A small motor that tilts the camera sits in a plastic box, closed by a flat metal cap. Seal the cap against rain and hose jets.

Datum: the motor's axis, which is square to the cap. The box has a sunk ledge for the seal, 1.4 mm below the rim on which the cap lands. The ledge's outer edge is a half circle of radius 22.3 mm above the axis, with straight sides down to 75.8 mm below it and 5.3 mm corners. Its inner edge is alike: radius 19 mm, 72.5 mm below, 2 mm corners. The cap's own screws lie outside the ledge; two motor screws inside it have sealing washers.

The motor makes the cap warm, and the cap comes off for repairs. 100 a year.

With the cap landing on a hard rim, the seal's squeeze is set by its thickness alone. A 2 mm foam in a 1.4 mm recess is squeezed by 30%: enough to fill small flaws, yet gentle enough not to bow the cap between its screws.

I choose closed-cell EPDM. It takes weather and a warm cap, and does not soak up water along its cut edges. The adhesive back holds it on the ledge while the cap is fitted.

The ring is 3 mm wide. Its inner edge matches the ledge's. Its outer edge has a radius of 22 mm and ends 75.5 mm below the axis, so 0.3 mm of play lets it drop in without wrinkling. As no screw passes through the ledge, the ring needs no holes. It is laser-cut from sheet in one piece, so there is no joint that could leak.

The part in CadQuery (millimetres):

```python
"""Cheek gasket. The motor's axis runs along x, at y = 0 and z = 1605, with z up; the ledge lies at x = -48.6 and the cap beyond it, toward -x."""

import cadquery as cq

TILT_Z = 1605
YOKE_FLOOR = 1528
DRUM_HALF = 29.5
TILT_MOTOR = (35, 15)
CHEEK_R, CHEEK_FOOT, CHEEK_RIM, CHEEK_WALL = 27.5, YOKE_FLOOR - 4, 8.5, (DRUM_HALF + 1, DRUM_HALF + 5)
ROTOR_FACE = CHEEK_WALL[1] + 0.5
CHEEK_BACK = ROTOR_FACE + TILT_MOTOR[1]
DRUM_GASKET_T = 2
CHEEK_LEDGE = CHEEK_BACK - 0.7 * DRUM_GASKET_T
CHEEK_GASKET_W = 3


def cheek_outline(by, start, end):
    """The outline of the servo's box, made smaller all round, between two distances from x = 0 toward -x."""
    half, foot = CHEEK_R - by, CHEEK_FOOT + by
    return (
        cq.Workplane("YZ", origin=(-end, 0, 0))
        .moveTo(-half, TILT_Z)
        .lineTo(-half, foot)
        .lineTo(half, foot)
        .lineTo(half, TILT_Z)
        .threePointArc((0, TILT_Z + half), (-half, TILT_Z))
        .close()
        .extrude(end - start)
        .edges("|X")
        .edges("<Z")
        .fillet(CHEEK_RIM + 2 - by)
    )


gasket = cheek_outline(CHEEK_RIM - CHEEK_GASKET_W, CHEEK_LEDGE, CHEEK_LEDGE + DRUM_GASKET_T).cut(
    cheek_outline(CHEEK_RIM, CHEEK_LEDGE, CHEEK_LEDGE + DRUM_GASKET_T)
)

result = gasket
```
